Holds a magnetic switch beside an air cylinder, where it reports the piston's end position. Datum: the barrel's axis, in cross-section; y runs out through the switch's middle, x sideways.

- Barrel: 45 mm outside.
- Tie rod: 6 mm, parallel to the barrel, at x 12, y 25.6. The clamp holds on this rod only.
- Switch: 12.5 mm wide. Its sole, at y 24.5, is 7 mm wide, and bevels rise from it to the full width at y 28. In its side, at x 6.25, y 31.3, runs a dovetail groove: 2.6 mm at the neck, 4.4 at the floor, 2 deep. The switch's own screw jams it there.
- The fitter must be able to put the clamp on a finished cylinder, slide it along, and lock it with a small hand key.
- Load: the switch and plug, 14 g, and tugs on the lead.
- Workshop air, -20 to 80 C; 1,600 a year.

Hook, dovetail tongue and foot in one small piece suit moulding, and PA6-GF30 is stiff enough for the hook.

A slot 6.1 mm wide, open toward the barrel, drops over the tie rod from outside. An M4 set screw presses the rod from the side, 7 degrees off square, so it also draws the rod into the slot's closed end. It takes 0.2 N m at most, about 0.2 / (0.2 x 0.004) = 250 N, or up to 380 N if the thread runs easily, because the hook is plastic.

The tongue stands 0.25 mm off the floor of the switch's groove, so that the switch can slide on freely before its screw draws it tight. The tongue's flanks run on to the clamp's wall at x 6.5, which narrows the neck there to 2.4 mm at the clamp's middle and gives the loose switch about 0.1 mm a side. A neck 2.6 mm wide, the same as the groove's, would leave it no play across. A foot about 1.5 mm thick under the sole keeps the switch from tipping onto the barrel.

The clamp is 15 mm long and parted in its middle, with 0.6 degrees of draft each way. Pockets 6.2 deep from both ends leave walls of about 2.2 mm. A slide cores the screw's hole, which is then tapped; a 7.5 mm boss surrounds it.

CAD program (FreeCAD, mm):

```python
"""Switch clamp. Hooks over a tie rod, and carries the switch on a dovetail and on a foot that lies over the barrel."""

import math
import FreeCAD as App
import Part
from FreeCAD import Vector

EDGE = 0.5  # radius round the pockets' floors
BARREL_D = 45
ROD_D = 6
ROD_SQUARE = 40
SWITCH_LEAN = 20
SWITCH_W = 12.5
SWITCH_H = 11
SWITCH_SOLE_W, SWITCH_BEVEL_H = 7, 3.5
SWITCH_SOLE = BARREL_D / 2 + 2  # the clamp's foot lies under it
SWITCH_TOP = SWITCH_SOLE + SWITCH_H
DOVETAIL_Y, DOVETAIL_NECK, DOVETAIL_TIP, DOVETAIL_DEPTH = 31.3, 2.6, 4.4, 2  # section of the groove
DOVETAIL_PLAY = 0.25  # between tongue and groove floor; the switch's own screw draws the flanks tight
CLAMP_L = 15
CLAMP_R, CLAMP_CENTRE = 13, Vector(11, 22, 0)
CLAMP_CLEAR, CLAMP_FOOT_X = 0.2, -4.5
CLAMP_WALL, CLAMP_CORE_DEPTH = 2.2, 6.2  # cored from both ends to an even wall
DRAFT = 0.6
CLAMP_SEAT = ROD_D + 0.1
CLAMP_SCREW_D, CLAMP_SCREW_L, CLAMP_SCREW_ANGLE = 4, 12, -32  # tightened to 0.2 N m and no more: 380 N at most, where the hook bears 600
CLAMP_BOSS_D = 7.5
CLAMP_ROD_ANGLE = 45 + SWITCH_LEAN
CLAMP_ROD = App.Rotation(Vector(0, 0, 1), CLAMP_ROD_ANGLE).multVec(Vector(ROD_SQUARE / math.sqrt(2), 0, 0))

ORIGIN, UP = Vector(0, 0, 0), Vector(0, 0, 1)


def polar(radius, angle):
    a = math.radians(angle)
    return Vector(radius * math.cos(a), radius * math.sin(a), 0)


def angle_of(v):
    return math.degrees(math.atan2(v.y, v.x))


def corners(points):
    """The parts of a counterclockwise polygon of (x, y) points; a third number rounds that corner, which must turn left."""
    parts = []
    for k, (x, y, *radius) in enumerate(points):
        p = Vector(x, y, 0)
        before = p - Vector(*points[k - 1][:2], 0)
        after = Vector(*points[(k + 1) % len(points)][:2], 0) - p
        n1 = Vector(-before.y, before.x, 0) * (1 / before.Length)
        n2 = Vector(-after.y, after.x, 0) * (1 / after.Length)
        way = (n1 + n2) * (1 / (1 + n1.dot(n2)))
        if radius:
            parts.append((p + way * radius[0], radius[0], angle_of(n1 * -1), angle_of(n2 * -1)))
        else:
            parts.append((p, way))
    return parts


def section(parts, inset, z):
    """A closed wire, drawn inset at height z.

    Its parts are arcs (centre, radius, start, end), clockwise if the radius is negative,
    and corners (point, shift per mm of inset), with straight lines between them.
    """
    lift = Vector(0, 0, z)
    runs = []
    for part in parts:
        if len(part) == 2:
            point = part[0] + part[1] * inset + lift
            runs.append((point, point, None))
            continue
        centre, radius, start, end = part
        centre = centre + lift
        radius -= inset
        low, high = (start, end) if radius > 0 else (end, start)
        radius = abs(radius)
        arc = Part.makeCircle(radius, centre, UP, low, low + (high - low) % 360)
        runs.append((centre + polar(radius, start), centre + polar(radius, end), arc))
    edges = []
    for k, (first, last, arc) in enumerate(runs):
        before = runs[k - 1][1]
        if before.distanceToPoint(first) > 1e-6:
            edges.append(Part.makeLine(before, first))
        if arc is not None:
            edges.append(arc)
    return Part.Wire(edges)


def drafted(parts, low, high, draft, neutral=0):
    """A solid from z = low to high that narrows upwards by the draft, true to size at the neutral height."""
    slope = math.tan(math.radians(draft))
    return Part.makeLoft([section(parts, (z - neutral) * slope, z) for z in (low, high)], True, True)


def tip_crossing(barrel_r, clamp_r):
    """Where a circle about the barrel's axis meets one about the clamp's centre, at the hook's tip."""
    d = CLAMP_CENTRE.Length
    u = CLAMP_CENTRE * (1 / d)
    along = (barrel_r**2 - clamp_r**2 + d**2) / (2 * d)
    return u * along + Vector(u.y, -u.x, 0) * math.sqrt(barrel_r**2 - along**2)


def tongue_half(x):
    """Half the width of the clamp's tongue at x."""
    neck = DOVETAIL_NECK / 2
    return neck + (DOVETAIL_TIP / 2 - neck) / DOVETAIL_DEPTH * (SWITCH_W / 2 - x)


# outline: the hook, with spare material on the switch's side
barrel_r = BARREL_D / 2 + CLAMP_CLEAR
tip_r = 1.5
tip = tip_crossing(barrel_r + tip_r, CLAMP_R - tip_r)
tip_angle = angle_of(tip - CLAMP_CENTRE)
outline = [
    (CLAMP_CENTRE, CLAMP_R, tip_angle, 113),
    (CLAMP_CENTRE + polar(CLAMP_R + 3, 113), ORIGIN),
    (polar(35, 105), ORIGIN),
    (ORIGIN, -barrel_r, 105, angle_of(tip)),
    (tip, tip_r, angle_of(tip) + 180, tip_angle),
]

# the room that the clamp leaves for the switch, round the foot and the tongue
sole = SWITCH_SOLE - DOVETAIL_PLAY
side = SWITCH_W / 2 + DOVETAIL_PLAY
bottom = SWITCH_W / 2 - DOVETAIL_DEPTH + DOVETAIL_PLAY
room = corners([
    (-15, 15),
    (CLAMP_FOOT_X, 15),
    (CLAMP_FOOT_X, sole),
    (SWITCH_SOLE_W / 2 + DOVETAIL_PLAY / 2, sole, 1),
    (side, SWITCH_SOLE + SWITCH_BEVEL_H - DOVETAIL_PLAY / 2, 1),
    (side, DOVETAIL_Y - tongue_half(side)),
    (bottom, DOVETAIL_Y - tongue_half(bottom)),
    (bottom, DOVETAIL_Y + tongue_half(bottom)),
    (side, DOVETAIL_Y + tongue_half(side)),
    (side, SWITCH_TOP + 5),
    (-15, SWITCH_TOP + 5),
])

# the rod's seat, open towards the barrel
seat = [
    (CLAMP_ROD, CLAMP_SEAT / 2, CLAMP_ROD_ANGLE - 90, CLAMP_ROD_ANGLE + 90),
    (ORIGIN, CLAMP_SEAT / 2, CLAMP_ROD_ANGLE + 90, CLAMP_ROD_ANGLE + 270),
]

# core: a wall's thickness inside the outline, all corners rounded
core_r = 0.7
core_outer = CLAMP_R - CLAMP_WALL
core_barrel = barrel_r + CLAMP_WALL
core_seat = CLAMP_SEAT / 2 + CLAMP_WALL
x = side + CLAMP_WALL + core_r
top = Vector(x, CLAMP_CENTRE.y + math.sqrt((core_outer - core_r) ** 2 - (x - CLAMP_CENTRE.x) ** 2), 0)
inner = Vector(x, CLAMP_ROD.y + math.sqrt((core_seat + core_r) ** 2 - (x - CLAMP_ROD.x) ** 2), 0)
heel = polar(math.sqrt((core_barrel + core_r) ** 2 - (core_seat + core_r) ** 2), CLAMP_ROD_ANGLE) + polar(core_seat + core_r, CLAMP_ROD_ANGLE - 90)
toe = tip_crossing(core_barrel + core_r, core_outer - core_r)
core = [
    (CLAMP_CENTRE, core_outer, angle_of(toe - CLAMP_CENTRE), angle_of(top - CLAMP_CENTRE)),
    (top, core_r, angle_of(top - CLAMP_CENTRE), 180),
    (inner, core_r, 180, angle_of(CLAMP_ROD - inner)),
    (CLAMP_ROD, -core_seat, angle_of(inner - CLAMP_ROD), CLAMP_ROD_ANGLE - 90),
    (heel, core_r, CLAMP_ROD_ANGLE + 90, angle_of(heel) + 180),
    (ORIGIN, -core_barrel, angle_of(heel), angle_of(toe)),
    (toe, core_r, angle_of(toe) + 180, angle_of(toe - CLAMP_CENTRE)),
]

# one half of the clamp, above the XY plane
clamp = drafted(outline, 0, CLAMP_L / 2, DRAFT)
clamp = clamp.cut(drafted(room, -1, CLAMP_L / 2 + 1, -DRAFT))
clamp = clamp.cut(drafted(seat, -1, CLAMP_L / 2 + 1, -DRAFT))

floor = CLAMP_L / 2 - CLAMP_CORE_DEPTH
pocket = drafted(core, floor, CLAMP_L / 2 + 1, -DRAFT, CLAMP_L / 2)
pocket = pocket.makeFillet(EDGE, [e for e in pocket.Edges if e.BoundBox.ZMax < floor + 0.01])

screw_way = polar(1, CLAMP_SCREW_ANGLE)
screw_start = CLAMP_ROD + screw_way * (ROD_D / 2 + CLAMP_SCREW_L)
boss = Part.makeCylinder(CLAMP_BOSS_D / 2, CLAMP_SCREW_L, screw_start, screw_way * -1)
clamp = clamp.cut(pocket.cut(boss))

clamp = clamp.fuse(clamp.mirror(ORIGIN, UP)).removeSplitter()
clamp = clamp.cut(Part.makeCylinder(CLAMP_SCREW_D / 2, CLAMP_SCREW_L + ROD_D / 4, screw_start, screw_way * -1))

result = clamp
Part.show(result)
```
